- Job: joins the plus of one AAA cell to the minus of its neighbour in a toy's battery bay.
- Datum: midpoint between the two cells. Cell axes are 5.35 mm to either side.
- Plastic studs, 1.4 mm across, stand 3.7 mm above and below the datum; their heads will be 2.2 mm wide.
- On some seats, ribs lie 3.65 mm above and below each plus axis, over 3 mm of length. They stand 1.3 mm off the seat, and the cell's nub must still be met 0.5 mm below their tops.
- On one seat the plate lies behind a 1.1 mm wall with two round windows, 7 mm across. The spring reaches out through one; the plus cell's nub dips into the other, and must be met 0.6 mm below the wall's face. There the cells push the plate off the wall, and only the stud heads hold it.
- A conical spring, 6.5 mm across its base and 5.6 mm inside, is soldered on at the minus cell. Plus may be on either side.
- Load and current: 4 N from each cell, 0.39 A.
- Needed: 300,000 a year, three to a toy.

Plus can be left or right, so the plate is symmetric and one stamping serves all three seats. It is phosphor bronze, 0.3 mm thick and nickel plated: it solders, conducts well and resists corrosion at the cell. Behind the wall it hangs on its stud heads: 4 N at 5.35 mm is 21 N mm, which puts about 190 MPa on the 7.4 mm of width left beside the holes. The strip must therefore be at least half hard, which yields above 300 MPa.

The bar is 18.4 x 7 mm, which reaches past both pips and the spring's base and still passes between the ribs 7.3 mm apart. Two ears, 4 mm wide, extend it to 10.4 mm at the middle, where the stud holes of 1.5 mm sit clear of the cells.

Each cell axis gets a pressed pip, 0.5 mm high with a 2 mm flat top. On the plus side it reaches up between the ribs to the nub, 0.5 mm below their tops. Behind the 1.1 mm wall it ends 0.6 mm below the wall's face; an AAA cell's nub is at least 0.8 mm high, so it is met there too. On the minus side its 3 mm base sits inside the spring's coil and disturbs nothing. Blanking, piercing and forming the pips all suit one strip tool.

CAD program (CadQuery, mm):

```python
"""Bridge contact."""

import cadquery as cq

CELL_PITCH = 10.7
CONTACT_T = 0.3
BRIDGE = (18.4, 10.4)
CONTACT_R = 3
PIP_D = 2
PIP_H = 0.5
STUD_D = 1.4
BRIDGE_STUDS = 7.4
BRIDGE_BAR = 7
BRIDGE_EAR = 4


def rounded_plate(length, width, radius):
    return (
        cq.Workplane("XY")
        .rect(length, width)
        .extrude(CONTACT_T)
        .edges("|Z")
        .fillet(radius)
    )


def contact(plate, stud_span, pips):
    """A plate with two holes for its studs and a pip for each cell."""
    pip = (
        cq.Workplane("XY")
        .rarray(CELL_PITCH, 1, pips, 1)
        .circle(PIP_D / 2 + PIP_H)
        .extrude(PIP_H, taper=45)
    )
    return (
        plate.faces(">Z")
        .workplane(origin=(0, 0, 0))
        .rarray(1, stud_span, 1, 2)
        .hole(STUD_D + 0.1)
        .union(pip.translate((0, 0, CONTACT_T)))
        .cut(pip)
    )


def make_bridge_contact():
    plate = rounded_plate(BRIDGE[0], BRIDGE_BAR, CONTACT_R).union(
        rounded_plate(BRIDGE_EAR, BRIDGE[1], 1)
    )
    return contact(plate, BRIDGE_STUDS, 2)


result = make_bridge_contact()
```
